The hub joins a centrifuge rotor to its drive head. The user drops the rotor on at any angle; it must centre, latch and drive.

Heights start at the head's cone, 60 mm across at 0, 44 mm at 30; a 44 mm cylinder follows to 48. Two pawls, 6 mm thick, underside at 36, spring out to radius 25. Their undersides rise at 10° from radius 21.5 outward, to wedge the hub down. Two opposite driving pins at radius 15 stand on hexagons that end at 51; they are 6 mm thick and pointed, with tips at 59.

Above, the hub is pressed from below into the rotor's 40 mm bore, 58 to 104. An M24 × 1.5 knob screws in from the top, down to 87. A 10 mm release rod passes down the axis. Just under the knob it carries a 16 mm clip, which needs room from 87 down to 76 as the rod is pressed.

A sensor below, at radius 33.5, face at 1.3, needs six marks a turn. Torque 6 N m, 4,700 rpm. 2,500 a year.

Everything here is round and must run true, so the hub is turned from stainless steel 303 bar, which machines well. Cone and bore are cut in one chucking.

The inner cone matches the head's, so it both centres the rotor and stops it. Above it a 44.2 mm bore clears the cylinder. A groove of radius 26.5 mm takes the pawls, and its lower face is a 10° ramp to match them.

For the pins, the ceiling has twelve 6.2 mm holes, 30° apart. Their centres are 7.8 mm apart and their countersinks 9 mm wide, so these run together and leave no flat where a point could rest. At 6 N m each pin pushes with 200 N.

The spigot is 40.05 mm across, for a press fit, and is threaded inside for the knob. Six blind holes, 4 mm wide and 4 mm deep, in the lower face give the sensor its marks.

The part in build123d (millimetres):

```python
"""Rotor hub. The brief's height 0, where the head's cone starts, is z = 134 here."""

from math import cos, radians, sin, tan
from build123d import *

UP = (0, 0, 1)
DOWN = (0, 0, -1)
CUT = Mode.SUBTRACT


def polar(r, angle):
    return r * cos(radians(angle)), r * sin(radians(angle))


CONE_Z = (134, 164)
CONE_R = (30, 22)
PAWL_Z = 170
PAWL_T = 6
PAWL_PLAY = 0.1
PAWL_PIVOT = 15
RAMP_FROM, RAMP_ANGLE = 21.5, 10  # the pawls' noses wedge on a ramp in the hub, flat enough to lock itself
POST_TOP, HEAD_TOP = PAWL_Z + PAWL_T + PAWL_PLAY, PAWL_Z + 12
PIN_HEX = (10, 3)
DOG_D = 6
HUB_Z, HUB_R, HUB_GROOVE, HUB_CEILING, SPIGOT_D, KNOB_THREAD = CONE_Z[0] + 2, 37, 26.5, HEAD_TOP + PIN_HEX[1] + 1, 40, 24
CODE_R = 33.5
CODE_HOLE = (4, 4)
CODE_COUNT = 6
SWING_Z = 215
BOSS_HALF = 23
KNOB_Z = SWING_Z + BOSS_HALF
KNOB_END = 221
ROD_R = 5


def outline(points):
    """A face through points (u, v) or (u, v, corner radius)."""
    face = Face(Wire.make_polygon([p[:2] for p in points]))
    for u, v, r in (p for p in points if len(p) > 2):
        face = face.fillet_2d(r, [face.vertices().sort_by_distance((u, v, 0))[0]])
    return face if face.normal_at().Z > 0 else -face


def turned(points):
    """A solid of revolution about z through points (radius, z)."""
    return Solid.revolve(Plane.XZ * outline(points), 360, Axis.Z)


def rod(d, length, start=(0, 0, 0), way=UP):
    return Solid.make_cylinder(d / 2, length, Plane(start, z_dir=way))


def drilled(d, depth, places, way):
    return [rod(d, depth, p, way) for p in places]


def level(points, z):
    return [(x, y, z) for x, y in points]


def ramp_z(r):
    """The ramp's height over the pawls' underside."""
    return (r - RAMP_FROM) * tan(radians(RAMP_ANGLE))


def cone_r(z):
    return CONE_R[0] + (CONE_R[1] - CONE_R[0]) * (z - CONE_Z[0]) / (CONE_Z[1] - CONE_Z[0])


HUB_BORE, HUB_SEAT, HUB_TOP, HUB_WELL = CONE_R[1] + 0.1, SWING_Z - BOSS_HALF, KNOB_Z - 0.5, 204
HUB_RAMP, GROOVE_TOP, HUB_THROAT = [(r, PAWL_Z + PAWL_PLAY / 2 + ramp_z(r)) for r in (HUB_GROOVE, HUB_BORE)], POST_TOP + 1, CONE_Z[1] - 0.375
DRIVE_HOLES, DRIVE_HOLE, DRIVE_FUNNEL = [polar(PAWL_PIVOT, a) for a in range(0, 360, 30)], (DOG_D + 0.2, 8), 9
CODE_HOLES = [polar(CODE_R, 360 * k / CODE_COUNT) for k in range(CODE_COUNT)]
HUB_SPIGOT = [(SPIGOT_D / 2 + 0.025, HUB_SEAT), (SPIGOT_D / 2 + 0.025, HUB_TOP - 1), (SPIGOT_D / 2 - 0.5, HUB_TOP)]  # a press fit in the rotor's bore


def facing(points, way):
    return [Plane(p, z_dir=way).location for p in points]


with BuildPart() as hub:
    add(turned([(cone_r(HUB_Z), HUB_Z), (HUB_R, HUB_Z), (HUB_R, HUB_SEAT), *HUB_SPIGOT,
                (KNOB_THREAD / 2, HUB_TOP), (KNOB_THREAD / 2, KNOB_END - 3), (KNOB_THREAD / 2 - 0.75, KNOB_END - 3), (KNOB_THREAD / 2 - 0.75, HUB_WELL), (ROD_R + 1, HUB_WELL), (ROD_R + 1, HUB_CEILING),
                (HUB_BORE, HUB_CEILING), (HUB_BORE, GROOVE_TOP), (HUB_GROOVE, GROOVE_TOP), *HUB_RAMP, (HUB_BORE, HUB_THROAT)]))
    with Locations(*facing(level(DRIVE_HOLES, HUB_CEILING), DOWN)):  # their countersinks run together, so that the driving pins' points find a pair at any angle
        CounterSinkHole(DRIVE_HOLE[0] / 2, DRIVE_FUNNEL / 2, DRIVE_HOLE[1], 90)
    add(drilled(*CODE_HOLE, level(CODE_HOLES, HUB_Z), UP), mode=CUT)

result = hub.part
```
